Under each motor of a lifting drone sits a speed controller that has no heat sink of its own. It needs a housing that holds it and cools it in the propeller's wash.

- Datum: the motor's axis and the mount's flat underside; x points away from the craft.
- Controller: a potted block, 66 × 34 × 17 mm, corners of 8 mm radius. Its middle is at x = -0.5 mm. Its top stands 2 mm above the underside, in a recess of the mount.
- Fixing: four M3 threads in the mount, at x = ±17 and y = ±23 mm.
- Supply leads come from the arm at x = -36 mm, in a bundle about 8 mm wide, centred 2.4 mm below the underside.
- The mount's neck, which holds the arm, ends at x = -36 mm too and reaches 14 mm below the underside.
- The motor's plug enters the controller from above as the housing goes on.
- A lamp of 21 mm diameter is bonded below, at x = 23 mm; its two leads are 1.4 mm thick.
- Current: 10 A in hover, 58 A at peak.
- 360 a year; no tooling.

Heat has to leave through the housing, so it is aluminium 6061-T6, milled from solid and left bare. The controller is bonded into an open-topped bay with 0.5 mm of play all round. Walls and floor are 2 mm, the end wall toward the arm 1.5 mm. The bay is 15 mm deep, so the block stands 2 mm proud, into the mount's recess.

Six fins under the floor, 4 mm high and 41 mm long, add about 2,000 mm² to a floor of 2,700 mm². They are 1.6 mm thick at 5 mm pitch, which leaves 3.4 mm for air and cutter. They stop at x = 11 mm, just short of the lamp. A 4.5 mm hole passes its leads.

Four ears, 3.5 mm thick, take the M3 screws and seat on the mount. They set the height at which the motor's plug mates. A notch of 11 × 6 mm in the end wall lets the supply leads in. The leads shake in it with only about 1.5 mm to spare, and square edges would chafe their insulation, so the edges are rounded to 0.5 mm on both faces of the wall.

The screws and the motor's plug fix the housing's place, and an end wall of 2 mm would touch the mount's neck at x = -36 mm, with no gap for tolerances. So its outside stands 0.5 mm back, at x = -35.5 mm, which leaves 1.5 mm of wall.

CAD program (CadQuery, mm):

```python
"""Controller case. Open at the top, with four ears and a notch toward the arm; finned below."""

import cadquery as cq

M3_CLEAR = 3.4
M4_CLEAR = 4.5
LUG_R = 3.2
NECK_TO = -36
NECK_GAP = 0.5  # between the mount's neck and the end wall
NOTCH_ROUND = 0.5  # keeps the notch from chafing the leads
ESC = (66, 34, 17)
ESC_R = 8
CASE_WALL, CASE_H, CASE_PLAY, CASE_EAR, CASE_NOTCH = 2, 17, 0.5, (8, 3.5), (11, 6)
CASE_L, CASE_W, CASE_R = ESC[0] + 2 * (CASE_PLAY + CASE_WALL), ESC[1] + 2 * (CASE_PLAY + CASE_WALL), ESC_R + CASE_PLAY + CASE_WALL
CASE_X = NECK_TO + CASE_L / 2
CASE_SCREWS = [(x, y) for x in (-17, 17) for y in (-23, 23)]
FINS, FIN_T, FIN_PITCH, FIN_H, FIN_FROM, FIN_TO = 6, 1.6, 5, 4, -30, 11
LAMP_AT = 23


def rounded_block(x, length, width, radius, height):
    """A block with rounded upright edges, its top at z = 0."""
    return (
        cq.Workplane("XY")
        .moveTo(x, 0)
        .rect(length, width)
        .extrude(-height)
        .edges("|Z")
        .fillet(radius)
    )


slots = (
    cq.Workplane("XY")
    .pushPoints([(x, 0) for x, y in CASE_SCREWS[::2]])
    .slot2D(2 * CASE_SCREWS[1][1] + CASE_EAR[0], CASE_EAR[0], 90)
    .extrude(-CASE_EAR[1])
)
# the corners where the ears meet the long walls
corner_x = CASE_SCREWS[-1][0] + CASE_EAR[0] / 2 + 1
corner_y = CASE_W / 2 + 0.5
ears = (
    rounded_block(CASE_X + NECK_GAP / 2, CASE_L - NECK_GAP, CASE_W, CASE_R, CASE_EAR[1])
    .union(slots)
    .edges("|Z")
    .edges(cq.selectors.BoxSelector((-corner_x, -corner_y, -CASE_EAR[1]), (corner_x, corner_y, 0)))
    .fillet(LUG_R)
    .pushPoints(CASE_SCREWS)
    .hole(M3_CLEAR)
)

outside = rounded_block(CASE_X + NECK_GAP / 2, CASE_L - NECK_GAP, CASE_W, CASE_R, CASE_H)
inside = rounded_block(CASE_X, CASE_L - 2 * CASE_WALL, CASE_W - 2 * CASE_WALL, CASE_R - CASE_WALL, CASE_H - CASE_WALL)
notch = cq.Workplane("XY").moveTo(NECK_TO, 0).rect(4 * CASE_WALL, CASE_NOTCH[0]).extrude(-CASE_NOTCH[1])

case = (
    ears.union(outside)
    .cut(inside)
    .cut(notch)
    .edges(
        cq.selectors.BoxSelector(
            (NECK_TO, -CASE_NOTCH[0] / 2 - 0.1, -CASE_NOTCH[1] - 0.1),
            (NECK_TO + 2 * CASE_WALL, CASE_NOTCH[0] / 2 + 0.1, -0.1),
        )
    )
    .edges("not |X")
    .fillet(NOTCH_ROUND)  # on both faces of the wall
)

fins = (
    cq.Workplane("XY", origin=((FIN_FROM + FIN_TO) / 2, 0, -CASE_H))
    .rarray(1, FIN_PITCH, 1, FINS)
    .rect(FIN_TO - FIN_FROM, FIN_T)
    .extrude(-FIN_H)
)
lamp_hole = cq.Workplane("XY").moveTo(LAMP_AT, 0).circle(M4_CLEAR / 2).extrude(-CASE_H - FIN_H)  # for the lamp's lead

result = case.union(fins).cut(lamp_hole)
```
